- One of two facing fingers that hold a machine tool's SK 50 holder by its groove. 1,000 a year.
- Holder flange: 97.5 mm across. Groove: 91.25 mm at its root, 3.7 mm wide there, opening to 7.4 mm.
- Measured from the holder's axis, the gripper's slide has two holes for M8 screws 87 mm behind, at 30 and 54 mm from the middle plane when shut. The slide is 20 mm thick.
- The slide's seat lies 10 mm above the groove's middle, and a fixed plate lies 13 mm below it.
- The gripper's body begins 105 mm behind the axis.
- Each finger opens by 16 mm. The open pair must then let the holder out forward.
- It closes with 1,200 N. The tool weighs about 8 kg and is swung fast.
- Chips and coolant.

The holder must not slip forward when the arm brakes, yet it must pass when the jaws open. The lip therefore reaches round the front until 36 mm from the middle plane. Shut, the gap is 72 mm, less than the 91.25 mm groove. Open, it is 104 mm and clears the flange by 3 mm on each side.

The lip is 3.6 mm thick and bored to 91.55 mm, so it enters the groove's root width. Above and below it the jaw is cut back to the flange's 97.5 mm.

The plate is 20 mm thick, which fills the 10 mm up to the slide and leaves 3 mm over the fixed plate. Beside the holder 17 mm of width remain. With the whole 1,200 N at the tip, 52 mm out, that sees 63 MPa.

C45 plate of 25 mm is laser-cut to outline and milled on both faces to 20 mm, then the lip is milled and two M8 threads are cut. The same piece turned over serves the other side, so the lip's middle must lie 10 mm from either face, within 0.1 mm: in the groove it has only 0.14 mm of play each way, and plate as rolled varies by more.

CAD program (CadQuery, mm):

```python
"""Jaw. The holder's axis stands at x = HOLDER_X, y = 0 is the middle plane between the shut jaws, and the groove's middle lies at z = JAW_T / 2."""

import cadquery as cq

HOLDER_X = 485
HOLDER_D = 97.5
HOLDER_GROOVE_D = 91.25
JAW_T = 20
JAW_LIP = 36
CHUCK_X = 310
CHUCK_L = 70
JAW_BOLTS = [(CHUCK_X + CHUCK_L + 18, y) for y in (30, 54)]
JAW_BOLT_SIZE = 8

# A third number is that corner's radius.
JAW = [(CHUCK_X + CHUCK_L + 2, 18, 3), (HOLDER_X - 10, 18), (HOLDER_X + 10, JAW_LIP), (HOLDER_X + 52, JAW_LIP, 3), (HOLDER_X + 52, 52, 10),
       (HOLDER_X + 20, 66, 20), (CHUCK_X + CHUCK_L + 2, 66, 3)]

jaw = cq.Workplane("XY").polyline([c[:2] for c in JAW]).close().extrude(JAW_T)
for x, y, radius in (c for c in JAW if len(c) == 3):
    jaw = jaw.edges("|Z").edges(cq.selectors.NearestToPointSelector((x, y, JAW_T / 2))).fillet(radius)

# The rib that enters the holder's groove, and the seats above and below it
rib_bore = cq.Workplane("XY", origin=(HOLDER_X, 0, 0)).circle((HOLDER_GROOVE_D + 0.3) / 2).extrude(JAW_T)
lower_seat = cq.Workplane("XY", origin=(HOLDER_X, 0, 0)).circle(HOLDER_D / 2).extrude(JAW_T / 2 - 1.8)
upper_seat = lower_seat.translate((0, 0, JAW_T / 2 + 1.8))
jaw = jaw.cut(rib_bore).cut(lower_seat).cut(upper_seat)

# Threads for the jaw's bolts, right through
result = (
    jaw.faces(">Z")
    .workplane(origin=(0, 0, JAW_T))
    .pushPoints(JAW_BOLTS)
    .hole(JAW_BOLT_SIZE)
)
```
